- Frames the loading opening at the front of a machine guard. Datum: the middle of the machine, at floor level.
- Two doors close the opening: together they cover x = ±765 mm, from height 565 to 1380. Each weighs about 9 kg and hangs on three hinges with M5 screws at x = ±783.5 mm, around heights 620, 970 and 1320.
- Below hangs a flap, with its top edge at 272 mm. Its four hinges have M5 screws at height 290.5, around x = ±270 and ±990.
- Rounded corners stand beside x = ±1090, with M8 threads 22 mm in from the outer face, at heights 560, 900 and 1260.
- Under the doors' meeting edges go a bolt keeper and two catches with M4 screws. The keeper's are at height 543, 16 and 36 mm to the right of the middle as seen from outside. The catches stand 14 mm high on the sill, with screws at x = ±20 and ±70, 30 mm in from the outer face.
- Blocks pass in above height 570, so this piece must stay below that between the door hinges.
- 30 a year.

Both hinge lines and the sill must stay true to each other, so I make the frame as one U-shaped piece, welded from three. It is 2180 mm wide, with a notch between x = ±768 mm that goes down to 552 mm. The catches on the sill end at 552 + 14 = 566 mm, 4 mm below the blocks. A sill at 562 mm, 3 mm under the brief's doors, would itself clear the blocks by 8 mm, but its catches would reach 576 mm, which is 6 mm into the blocks' way.

The keeper's holes go down by the same 10 mm, from the brief's 543 to 533 mm. I ask the doors' designer to bring the doors' lower edges down by 10 mm too, from 565 to 555 mm, with their bolt and switch magnets. This leaves 3 mm around the doors. Without it 13 mm would gape below them, and the catches would overlap them by only 1 mm.

It is 2 mm DC01, cut by laser and folded 40 mm inward along every edge, the notch included. The folds stiffen the two 322 mm side strips that carry the doors. In the notch's corners the upright fold stops short, so that the level one can pass. Beside each door's lowest 35 mm this widens the gap from 3 to 11 mm.

As one sheet, the notch can't be folded on an ordinary press brake: the side strips run on past the sill's fold line, and would swing almost 600 mm below the die. So the sheet is parted on each side of the notch, in line with the sill's fold, at 544 mm. The three pieces are folded singly, and then butt-welded in a jig that holds the hinge holes true. The seams are ground flush, as the end folds lie against the corners.

A door's weight pulls at its top hinge with 90 x 380 / 700 = 49 N, so the sheet is loaded lightly. But 2 mm holds only two and a half turns of an M5 thread. The hinge holes are therefore 6.4 mm, for pressed-in nuts; keeper and catches get 5.4 mm holes for M4 nuts.

The model, in CadQuery, is of the welded frame:

```python
"""Front wall. x runs to the left as seen from outside, y up from the floor, z inward from the outer face."""

import math

import cadquery as cq


def both(half, about=0):
    return about - half, about + half


def row(pitch, count, about=0):
    return [about + pitch * (k - (count - 1) / 2) for k in range(count)]


def grid(us, vs):
    return [(u, v) for u in us for v in vs]


CLEAR = {3: 3.4, 4: 4.5, 5: 5.5, 6: 6.6, 8: 9, 10: 11, 12: 13.5, 16: 17.5, 20: 22, 24: 26}
CLINCH = {4: 5.4, 5: 6.4, 6: 8.7}  # the hole for a self-clinching nut
SHEET, WIDE_BEND = 2, 6  # the inside radius of the long folds
GUARD_W = 2600
GUARD_H = 1380
CORNER_R = 210
FLANGE = 40
FLANGE_HOLE = 22
GAP = 3
SKIRT_H = 275
SILL = 555  # the doors' lower edges; the catches below them must clear the blocks
END_HALF = GUARD_W / 2 - CORNER_R
WALL_BOLT_ZS = (560, 900, 1260)
DOOR_HALF = 768
DOOR_HINGE_ZS = row(350, 3, 970)
FLAP_HINGE_XS = (*both(270), *both(990))
DOOR_HINGE_X = DOOR_HALF - GAP / 2
FLAP_HINGE_Z = SKIRT_H - GAP / 2
HINGE_HOLE = 17
HINGE_HOLES = both(10)
BOLT_X = 26
KEEPER_Z = 533
BOLT_HOLES = both(10)
CATCH_HOLES = both(25)
CATCH_Z = 30
DOOR_CATCH_XS = both(45)


def around(centres, pattern):
    return [(u + a, v + b) for u, v in centres for a, b in pattern]


def mirrored(half):
    return [(-u, v) for u, v in half[::-1]] + list(half)


def lip(start, end, depth):
    """An edge folded up to `depth`, along the skin's edge from start to end, with the skin on the left."""
    way = (cq.Vector(*end) - cq.Vector(*start)).normalized()
    plane = cq.Plane(origin=(*start, 0), xDir=(-way.y, way.x, 0), normal=way)
    bend, s = WIDE_BEND + SHEET, math.sqrt(0.5)
    return (
        cq.Workplane(plane)
        .moveTo(0, 0)
        .threePointArc((-bend * s, bend - bend * s), (-bend, bend))
        .lineTo(-bend, depth)
        .lineTo(-WIDE_BEND, depth)
        .lineTo(-WIDE_BEND, bend)
        .threePointArc((-WIDE_BEND * s, bend - WIDE_BEND * s), (0, SHEET))
        .close()
        .extrude(math.dist(start, end))
    )


# Three sheets, folded singly, and butt-welded on each side of the notch in line with the sill's fold
bend = WIDE_BEND + SHEET
left, right = DOOR_HALF + bend, END_HALF - bend
bottom, sill, top = SKIRT_H + bend, SILL - GAP - bend, GUARD_H - bend

piece = (
    cq.Workplane("XY")
    .polyline(mirrored([(right, bottom), (right, top), (left, top), (left, sill)]))
    .close()
    .extrude(SHEET)
)
piece = piece.union(lip((1 - right, bottom), (right - 1, bottom), FLANGE))
piece = piece.union(lip((left - 1, sill), (1 - left, sill), FLANGE))

# In a notch's corner the upright flange gives way to the level one
for start, end in (
    ((right, bottom + 1), (right, top - 1)),
    ((right - 1, top), (left + 1, top)),
    ((left, top - 1), (left, sill + FLANGE + WIDE_BEND)),
):
    side = lip(start, end, FLANGE)
    piece = piece.union(side).union(side.mirror("YZ"))

end_wall_bolts = (
    cq.Workplane("YZ", origin=(END_HALF, 0, 0))
    .pushPoints(grid(WALL_BOLT_ZS, (FLANGE_HOLE,)))
    .circle(CLEAR[8] / 2)
    .extrude(-SHEET)
)
piece = piece.cut(end_wall_bolts).cut(end_wall_bolts.mirror("YZ"))

door_hinge_holes = around(grid(both(DOOR_HINGE_X + HINGE_HOLE), DOOR_HINGE_ZS), grid((0,), HINGE_HOLES))
flap_hinge_holes = around(grid(FLAP_HINGE_XS, (FLAP_HINGE_Z + HINGE_HOLE,)), grid(HINGE_HOLES, (0,)))
piece = piece.cut(
    cq.Workplane("XY")
    .pushPoints(door_hinge_holes + flap_hinge_holes)
    .circle(CLINCH[5] / 2)
    .extrude(SHEET)
)

bolt_holes = [(x - BOLT_X, KEEPER_Z) for x in BOLT_HOLES]
piece = piece.cut(cq.Workplane("XY").pushPoints(bolt_holes).circle(CLINCH[4] / 2).extrude(SHEET))

catch_holes = around(grid(DOOR_CATCH_XS, (CATCH_Z,)), grid(CATCH_HOLES, (0,)))
piece = piece.cut(
    cq.Workplane("XZ", origin=(0, SILL - GAP, 0))
    .pushPoints(catch_holes)
    .circle(CLINCH[4] / 2)
    .extrude(SHEET)
)

result = piece
```
